- The lower link of a robot's leg has two side bars; this is the one that holds the pins and a limit switch.
- Positions from the crank pivot, x toward the knee, y up.
- Steel pins of 5 mm are pressed in at x = 0 (crank), 21 (lift rod) and 130 (knee), all at y = 0.
- The partner bar lies 14 mm away, joined by an M3 countersunk screw at (94, 0).
- Switch: on the inner side, held by two M2 screws at (64.25, 5.5) and (73.75, 5.5).
- Another link of equal width folds down from above. The switch trips, and brakes the drives, with the centre lines 22 mm apart.
- Loads on the pair: the rod pushes down with 520 N, the knee answers with 84 N upward, and the link is pulled with 460 N.
- Dry indoor use; six a year.

The rod pushes close to one end, so the bar is a beam with its worst section at the rod pin. The moment there is 84 × 109 = 9.2 N m, half of it in each bar.

I use 3 mm sheet, 17 mm high, which leaves 5 mm between the links where the switch trips. Less the 5 mm hole, the section modulus is 141 mm³, so bending gives 33 MPa. The pull adds 230 / 36 = 6 MPa. Any aluminium would carry that. 7075-T6 is there for the three pressed pins and the M2 threads.

The outline is laser-cut with round ends. The three pin holes are reamed through both bars of the pair together, since a pin that stands askew would bind in its bush. The switch holes are tapped in the bar itself, 3 mm below its upper edge, so no nuts are needed outside. The M3 hole is countersunk on the outer face.

The model, in build123d:

```python
"""Lower bar."""

from build123d import *

LINK = 130
ROD_PIN = 21  # on the lower link; set here, the foot runs level within 3 mm over 100 while the lift screw stands
EDGE = 0.3
CLEAR = {2: 2.4, 3: 3.4, 4: 4.5}
SINK = 2.24  # countersink over thread diameter, ISO 10642
BAR_W = 17
BAR_T = 3
PIN_D = 5
LINK_SPACER_AT = 94
SWITCH_AT = 69
SWITCH_RISE = 5.5
SWITCH_HOLES = 9.5
UP = (Align.CENTER, Align.CENTER, Align.MIN)


def barrel_of(d, z0, z1, mode=Mode.ADD):
    with Locations((0, 0, min(z0, z1))):
        Cylinder(d / 2, abs(z1 - z0), align=UP, mode=mode)


def bore(d, z0, z1):
    barrel_of(d, z0, z1, Mode.SUBTRACT)


def taper(d0, z0, d1, z1, mode=Mode.ADD):
    (z0, d0), (z1, d1) = sorted([(z0, d0), (z1, d1)])
    with Locations((0, 0, z0)):
        Cone(d0 / 2, d1 / 2, z1 - z0, align=UP, mode=mode)


def lead_in(d, z, way, size=EDGE):
    """Chamfers the mouth of a bore that opens at z, toward way."""
    taper(d + 2 * size, z, d, z - way * size, Mode.SUBTRACT)


def countersunk(d, t):
    """A through hole for a countersunk screw whose head lies at z = t."""
    bore(CLEAR[d], 0, t)
    lead_in(CLEAR[d], t, 1, (SINK * d - CLEAR[d]) / 2)


def reamed(d, z0, z1):
    bore(d, z0, z1)
    lead_in(d, z0, -1)
    lead_in(d, z1, 1)


def bar(length, t):
    with BuildSketch(mode=Mode.PRIVATE) as outline:
        with Locations((length / 2, 0)):
            SlotCenterToCenter(length, BAR_W)
    extrude(outline.sketch, t)


SWITCH_SCREWS = [(SWITCH_AT + side * SWITCH_HOLES / 2, SWITCH_RISE) for side in (-1, 1)]
LOWER_EYES = [(0, PIN_D), (ROD_PIN, PIN_D), (LINK, PIN_D)]


def bar_holes(eyes, screws, threaded):
    for x, d in eyes:
        with Locations((x, 0)):
            reamed(d, 0, BAR_T)
    with Locations(*[(x, 0) for x in screws]):
        if threaded:
            bore(3, 0, BAR_T)
        else:
            countersunk(3, BAR_T)


with BuildPart() as part:
    bar(LINK, BAR_T)
    bar_holes(LOWER_EYES, [LINK_SPACER_AT], False)
    with Locations(*SWITCH_SCREWS):
        bore(2, 0, BAR_T)

result = part.part
```
